This piece carries everything inside a 200 mm ball drone of about 196 g. Datum: ball centre, z up, nose at −y, angles from +x, mm.

- Four motors at radius 58, 45° off the nose line, bases at z 2.5 on a 3.9 stack of light board (19 across) and light ring (20.5). Three M2x8 screws from below on a 12 circle. A 6.6 wide plug passes inboard.
- Control board: top at z −0.4, screws at radius 21.6, 15° and every 90°.
- Dome from below: 34 across, 40.6 flange with its top at z 4.4, four 4.6 wide tabs toward the motors to radius 19.2.
- Belly screws: radius 28.8 at 21, 159, 201, 339°, seat z −6.
- Belly cover: meets the frame at z −3.5, 64 across, with a nose 23 wide to y −41 that the frame must close from above.
- Pod screws: y −48 and −68, seat z −3.5.
- Cage screws: radius 93.8 at nose, tail and motor directions, between z −1.5 and 1.8.
- Propellers: seen from above, anticlockwise at 45 and 225°, clockwise at 135 and 315°. One pip on the arm marks an anticlockwise one, two a clockwise one.

One tip can take 2.6 J. 50,000 a year.

Six outer fixings, four motors and a dome on one piece suggest a single ABS injection moulding. It is a shell open below, from z −3.5 to 2.8, so one core forms the body, the wire channels and the bosses.

Arms are 9 mm wide with a 5.8 mm channel for the motor wires. Toward the cage the beams taper, and beyond radius 84 they are solid, because the section there thins to 3.3 mm and takes the knocks. I expect 2.6 J to leave an arm bent, which samples must show. A 1.5 mm ring brace at radius 55.6 ties the motor seats and spars together.

Each seat has a 1.5 mm floor for the screw heads and a 7.8 mm window, which passes the plug with 0.6 mm a side. A stepped key on the outboard side clocks light board and ring. A collar up to z 7 traps the dome's flange, and four notches in it let the tabs show.

The model, in CadQuery:

```python
"""Frame."""

import math
import cadquery as cq

DRAFT = 1
SCREW_PILOT = 1.6
SCREW_CLEAR = 2.2
ARM_ANGLES, SPAR_ANGLES = [225, 315, 45, 135], [270, 90]
PANEL_ANGLES = ARM_ANGLES + SPAR_ANGLES
TIP_AT, TIP_LOW, TIP_HIGH = 93.8, -1.5, 1.8  # the frame's six tips, screwed between the halves
WALL = 1.1
RIM_Z, DECK_Z, COLLAR_Z, COLLAR_R = -3.5, 2.8, 7, 20
BODY_R, ARM_W, TIP_R = 32, 9, 2.9
CHANNEL_W, SPAR_END_W = 5.8, 3.8
RAMP_FROM, RAMP_TO = 70, 88
GROOVE_TO, GROOVE_END_W = 84, 2.4  # the beams have 2.1 mm flanks along their grooves, and are solid beyond
MOTOR_AT, SEAT_R, SEAT_TOP, POCKET_R = 58, 11.6, 3.9, 10.4
SEAT_FLOOR, SEAT_T, LEDGE_R, LEDGE_Z = -2.9, 1.5, 9.6, 1.2  # under the light ring the seat's wall is thicker
KEY_W, KEY_AT, KEY_UPPER_AT = 2, 8.8, 9.5  # a stepped key clocks light board and ring
BRACE_R, BRACE_T, BRACE_TOP, SPOKE_W = 55.6, 1.5, 2, 2.4
BLEND_R, ARM_RIB_AT, ARM_RIB_R = 1.6, 42, 0.9  # the brace's thickened roots, and a rib on each flank of an arm
MARK_D = 1.4
MARK_H = 0.4
ARM_MARKS = [40, 37]
NOSE_W, NOSE_Y = 23, -41
BOSS_R = 2.1
COVER_AT, COVER_ANGLES, COVER_SEAT = 28.8, [21, 159, 201, 339], -6  # the bosses reach into the lower cover and locate it
POD_SCREWS = [(0, -48), (0, -68)]
DOME_R = 17
FLANGE_Z = 4.4
FLANGE_R = 20.3
DOME_TAB_W = 4.6
DOME_TAB_R = 19.2
BOARD_TOP = -0.4
BOARD_HOLES = [(30.5 / math.sqrt(2), 15 + 90 * k) for k in range(4)]  # radius, angle
MOTOR_Z = 2.5
MOTOR_HOLES_R = 6
LIGHT_Z = SEAT_FLOOR + SEAT_T
WIRE_GAP, WIRE_GAP_AT = 7.8, -5  # the motor's 6.6 mm plug goes nose first through ring, light board and seat
VENT_AT, VENT_D, VENT_ANGLE = 6.7, 4.4, 57  # cooling air passes seat, light board and ring, the motor and the hub


def polar(radius, angle):
    return radius * math.cos(math.radians(angle)), radius * math.sin(math.radians(angle))


def around(shape, angles):
    turned = cq.Workplane()
    for a in angles:
        turned = turned.add(shape.rotate((0, 0, 0), (0, 0, 1), a))
    return turned


def reach(edge):
    return math.hypot(edge.Center().x, edge.Center().y)


def prism(outline, start, end, draft=DRAFT):
    """An outline drawn from height start to end, narrowing on the way."""
    solid = outline.extrude(abs(end - start), combine=False, taper=draft)
    return (solid if end > start else solid.mirror("XY")).translate((0, 0, start))


def lug_outline(at, radius, back):
    return (
        cq.Workplane()
        .moveTo(at, -radius)
        .lineTo(back, -radius)
        .lineTo(back, radius)
        .lineTo(at, radius)
        .threePointArc((at - radius, 0), (at, -radius))
        .close()
    )


def posts(places, radius, start, end, draft=DRAFT):
    """Round bosses or core pins, narrowing from start to end."""
    tip = radius - abs(end - start) * math.tan(math.radians(draft))
    low, high = (radius, tip) if end > start else (tip, radius)
    cone = cq.Solid.makeCone(low, high, abs(end - start))
    return (
        cq.Workplane("XY", origin=(0, 0, min(start, end)))
        .pushPoints(places)
        .eachpoint(lambda loc: cone.moved(loc), True)
    )


def slab(width, front, rear, corner=0, x=0):
    outline = cq.Sketch().rect(width, rear - front)
    if corner:
        outline = outline.vertices().fillet(corner)
    return cq.Workplane().placeSketch(outline.moved(cq.Location((x, (front + rear) / 2, 0))))


def wire_gap(width, reach):
    """A notch on the inboard side of a motor's axis, out to the radius reach."""
    floor = cq.Workplane("XY", origin=(0, 0, SEAT_FLOOR))
    return (
        floor.moveTo(WIRE_GAP_AT - 6, 0)
        .rect(12, width)
        .extrude(SEAT_T)
        .edges("|Z")
        .fillet(1)
        .intersect(cq.Workplane("XY", origin=(0, 0, SEAT_FLOOR)).circle(reach).extrude(SEAT_T))
    )


MOTORS = [polar(MOTOR_AT, a) for a in ARM_ANGLES]
MOTOR_HOLES = [polar(MOTOR_HOLES_R, a) for a in (0, 120, 240)]
BOARD_SCREWS = [polar(*hole) for hole in BOARD_HOLES]
COVER_SCREWS = [polar(COVER_AT, a) for a in COVER_ANGLES]
TIPS = [polar(TIP_AT, a) for a in PANEL_ANGLES]
VENTS = [polar(VENT_AT, side * VENT_ANGLE) for side in (-1, 1)]
HANDS = [1, -1, 1, -1]
PIPS = {1: 1, -1: 2}  # by hand


def deck_plan():
    beam = (
        cq.Workplane()
        .polyline([
            (BODY_R / 2, -ARM_W / 2),
            (MOTOR_AT, -ARM_W / 2),
            (TIP_AT + TIP_R, -TIP_R),
            (TIP_AT + TIP_R, TIP_R),
            (MOTOR_AT, ARM_W / 2),
            (BODY_R / 2, ARM_W / 2),
        ])
        .close()
        .extrude(1)
    )
    seat = cq.Workplane().moveTo(MOTOR_AT, 0).circle(SEAT_R).extrude(1)
    plan = (
        cq.Workplane()
        .circle(BODY_R)
        .extrude(1)
        .rotate((0, 0, 0), (0, 0, 1), 45)
        .union(around(beam, PANEL_ANGLES))
        .union(around(seat, ARM_ANGLES))
    )
    plan = (
        plan.edges("|Z")
        .filter(lambda e: reach(e) < RAMP_FROM and not (abs(e.Center().x) < ARM_W and reach(e) > 50))
        .fillet(4)
    )
    plan = plan.edges("|Z").filter(lambda e: reach(e) > TIP_AT).fillet(1.8)
    return plan.faces("<Z").wires().toPending()


def tip_ramps(upper):
    """What the six beams lose above or below, on the way to their tips."""
    deck, tip, far = (DECK_Z, TIP_HIGH, 10) if upper else (RIM_Z, TIP_LOW, -10)
    ramp = (
        cq.Workplane("XZ", origin=(0, ARM_W, 0))
        .polyline([(RAMP_FROM, deck), (RAMP_TO, tip), (130, tip), (130, far), (RAMP_FROM, far)])
        .close()
        .extrude(2 * ARM_W)
    )
    return around(ramp, PANEL_ANGLES)


def frame_room():
    """The hollow under the deck: body, wire channels and the beams' grooves."""
    roof = DECK_Z - WALL
    start, end = BODY_R - 4, MOTOR_AT + WIRE_GAP_AT * 0 + WIRE_GAP - 0.5 if False else MOTOR_AT + WIRE_GAP_AT - 0.5
    arm = slab(end - start, -CHANNEL_W / 2, CHANNEL_W / 2, x=(start + end) / 2).extrude(1)
    spar = (
        cq.Workplane()
        .polyline([
            (start, -CHANNEL_W / 2),
            (RAMP_FROM + 0.5, -SPAR_END_W / 2),
            (RAMP_FROM + 0.5, SPAR_END_W / 2),
            (start, CHANNEL_W / 2),
        ])
        .close()
        .extrude(1)
    )
    plan = (
        cq.Workplane()
        .circle(BODY_R - WALL)
        .extrude(1)
        .rotate((0, 0, 0), (0, 0, 1), 45)
        .union(around(arm, ARM_ANGLES))
        .union(around(spar, SPAR_ANGLES))
    )
    plan = plan.edges("|Z").filter(lambda e: reach(e) < BODY_R).fillet(4 + WALL)
    crown = (
        cq.Workplane("XZ")
        .polyline([
            (0, roof - 1),
            (BODY_R - 3.4, roof - 1),
            (BODY_R - 3.4, roof),
            (FLANGE_R + 0.3, FLANGE_Z),
            (0, FLANGE_Z),
        ])
        .close()
        .revolve()
    )
    groove = (
        cq.Workplane()
        .polyline([
            (RAMP_FROM - 0.2, -SPAR_END_W / 2 + 0.05),
            (GROOVE_TO, -GROOVE_END_W / 2),
            (GROOVE_TO, GROOVE_END_W / 2),
            (RAMP_FROM - 0.2, SPAR_END_W / 2 - 0.05),
        ])
        .close()
    )
    return (
        prism(plan.faces("<Z").wires().toPending(), RIM_Z, roof)
        .union(crown)
        .union(around(prism(groove, RIM_Z - 1, TIP_HIGH - 1), PANEL_ANGLES))
    )


def seat_room():
    """The hollows of one motor seat, about the motor's axis, with the arm along x."""
    key = prism(slab(2, -KEY_W / 2, KEY_W / 2, x=KEY_AT + 1), LIGHT_Z, LEDGE_Z - 0.2)
    key_upper = prism(slab(2, -KEY_W / 2 + 0.05, KEY_W / 2 - 0.05, x=KEY_UPPER_AT + 1), LEDGE_Z - 0.2, MOTOR_Z - 0.2, 3)
    screws = cq.Workplane("XY", origin=(0, 0, SEAT_FLOOR)).pushPoints(MOTOR_HOLES).circle(SCREW_CLEAR / 2).extrude(SEAT_T)
    vents = cq.Workplane("XY", origin=(0, 0, SEAT_FLOOR)).pushPoints(VENTS).circle(VENT_D / 2).extrude(SEAT_T)
    return (
        posts([(0, 0)], POCKET_R, SEAT_TOP, LEDGE_Z)
        .union(posts([(0, 0)], LEDGE_R, LEDGE_Z, LIGHT_Z))
        .cut(key)
        .cut(key_upper)
        .union(posts([(0, 0)], LEDGE_R, RIM_Z, SEAT_FLOOR))
        .union(wire_gap(WIRE_GAP, LEDGE_R - 0.4))
        .union(screws)
        .union(vents)
    )


def brace_roots():
    """Where the ring brace meets the seats and the spars."""
    reach = SEAT_R + 0.1
    at_seat = math.degrees(math.acos((BRACE_R**2 + MOTOR_AT**2 - reach**2) / (2 * BRACE_R * MOTOR_AT)))
    at_spar = math.degrees(math.asin((ARM_W / 2 + 0.1) / BRACE_R))
    return [polar(BRACE_R, a + side * turn) for angles, turn in ((ARM_ANGLES, at_seat), (SPAR_ANGLES, at_spar)) for a in angles for side in (-1, 1)]


def dome_tab(play):
    return slab(DOME_TAB_R + play - DOME_R + 0.6, -DOME_TAB_W / 2 - play, DOME_TAB_W / 2 + play, x=(DOME_TAB_R + play + DOME_R - 0.6) / 2)


frame = prism(deck_plan(), RIM_Z, DECK_Z).faces(">Z").edges().fillet(1.6)
frame = frame.cut(tip_ramps(True)).cut(tip_ramps(False))

# the crown and the dome's collar
crown = (
    cq.Workplane("XZ")
    .moveTo(BODY_R - 2, DECK_Z - 0.2)
    .radiusArc((COLLAR_R, 5.7), -60)
    .lineTo(COLLAR_R - 0.1, COLLAR_Z - 0.5)
    .lineTo(COLLAR_R - 0.6, COLLAR_Z)
    .lineTo(0, COLLAR_Z)
    .lineTo(0, 0)
    .lineTo(BODY_R - 2, 0)
    .close()
    .revolve()
)
frame = frame.union(crown).union(posts(MOTORS, SEAT_R - 0.3, 0, SEAT_TOP))

# the ring brace
brace_lean = (BRACE_TOP - RIM_Z) * math.tan(math.radians(DRAFT))
brace = (
    cq.Workplane("XZ")
    .polyline([
        (BRACE_R - BRACE_T / 2, RIM_Z),
        (BRACE_R + BRACE_T / 2, RIM_Z),
        (BRACE_R + BRACE_T / 2 - brace_lean, BRACE_TOP),
        (BRACE_R - BRACE_T / 2 + brace_lean, BRACE_TOP),
    ])
    .close()
    .revolve()
)
ribs = posts([(ARM_RIB_AT, side * (ARM_W / 2 - 0.2)) for side in (-1, 1)], ARM_RIB_R, RIM_Z, DECK_Z - 1.6)
marks = [polar(at, a) for a, hand in zip(ARM_ANGLES, HANDS) for at in ARM_MARKS[:PIPS[hand]]]
frame = (
    frame.union(brace)
    .union(posts(brace_roots(), BLEND_R, RIM_Z, BRACE_TOP - 0.1))
    .union(around(ribs, ARM_ANGLES))
    .union(posts(marks, MARK_D / 2, DECK_Z, DECK_Z + MARK_H, 20))
)

# the side spokes
spokes = cq.Workplane("XY", origin=(0, 0, BRACE_TOP - WALL)).box(2 * BRACE_R, SPOKE_W, WALL, centered=(True, True, False))
frame = frame.union(spokes).union(prism(slab(NOSE_W, NOSE_Y, -20, 1.5), RIM_Z, RIM_Z + WALL))
frame = frame.cut(frame_room()).cut(posts([(0, 0)], DOME_R + 0.35, 0, COLLAR_Z))

# the groove round the dome
dome_groove = cq.Workplane("XZ").moveTo(DOME_R + 1.4, COLLAR_Z + 0.2).circle(0.55).revolve()
frame = (
    frame.cut(dome_groove)
    .cut(around(prism(dome_tab(0.2), FLANGE_Z, COLLAR_Z), ARM_ANGLES))
    .cut(around(seat_room().translate((MOTOR_AT, 0, 0)), ARM_ANGLES))
    .union(posts(BOARD_SCREWS, BOSS_R, FLANGE_Z + 0.1, BOARD_TOP))
    .union(around(prism(lug_outline(COVER_AT, BOSS_R + 0.1, BODY_R - 0.92), DECK_Z - 0.35, RIM_Z), COVER_ANGLES))
    .union(posts(COVER_SCREWS, BOSS_R - 0.1, RIM_Z, COVER_SEAT, 2))
    .union(posts(POD_SCREWS, BOSS_R + 0.6, DECK_Z - 0.5, RIM_Z))
    .cut(posts(BOARD_SCREWS, SCREW_PILOT / 2, BOARD_TOP, FLANGE_Z - 0.2, 0.5))
    .cut(posts(COVER_SCREWS, SCREW_PILOT / 2 + 0.03, COVER_SEAT, DECK_Z - 1.4, 0.5))
    .cut(posts(POD_SCREWS, SCREW_PILOT / 2, RIM_Z, DECK_Z - 1, 0.5))
    .cut(posts(TIPS, SCREW_CLEAR / 2 + 0.05, TIP_LOW, TIP_HIGH))
)

result = frame
```
